Number needed: 1,600 a year, two side by side in each strut that holds up a robot's torso.
- Datum: the bottom of the tube's socket in a steel foot; x toward the torso, z up, mm. The socket is 12.2 across, level, and 9 deep.
- Upper neighbour: a steel blade, welded along the tube. The face it offers leans 35° from upright toward the torso and passes through (29, 63). At z 178 the blade turns level under the torso.
- The foot's screw is driven from above at x -8; strut and cover must leave the key free.
- Load for each tube: 63 N down at x 143.
- Indoors, visible.

The tube has to leave a level socket, clear the screw key and then follow a leaning blade. Two bends in one plane do that. It runs 34 mm out, rises 60 mm and leans over by 35° for 132 mm. The level run moves the strut away from the screw. The leaning part lies against the blade, 6 mm from axis to face, and ends below the blade's level part.

It is S235 for welding, 12 mm outside to suit the socket, with a 2 mm wall. Bending is worst where it leaves the foot: 63 N × 134 mm = 8.4 N m on 136 mm³, or 62 MPa.

Both bends have an 18 mm radius, one and a half diameters, so one former makes them. About 36 mm stays straight between them for the clamp. All tubes are alike, left or right.

The part in build123d (millimetres):

```python
"""Strut tube."""

from math import cos, radians, sin
from build123d import *

TUBE_D = 12
TUBE_WALL = 2
TUBE_R = 18
TUBE_START, TUBE_Z, SHIN, KNEE_Z = 8, 290, 42, 350
STRUT_LEAN, THIGH = 35, 132
SLOPE = Vector(sin(radians(STRUT_LEAN)), 0, cos(radians(STRUT_LEAN)))


def strut_tube_path():
    x, z = SHIN - TUBE_START, KNEE_Z - TUBE_Z
    return [(0, 0), (x, 0), (x, z), (x + THIGH * SLOPE.X, z + THIGH * SLOPE.Z)]


points = strut_tube_path()
d = TUBE_D
wall = TUBE_WALL
radius = TUBE_R

with BuildPart() as tube:
    with BuildLine(Plane.XZ) as path:
        FilletPolyline(*points, radius=radius)
    with BuildSketch(Plane.YZ):
        Circle(d / 2)
        Circle(d / 2 - wall, mode=Mode.SUBTRACT)
    sweep(path=path.line)

result = tube.part
```
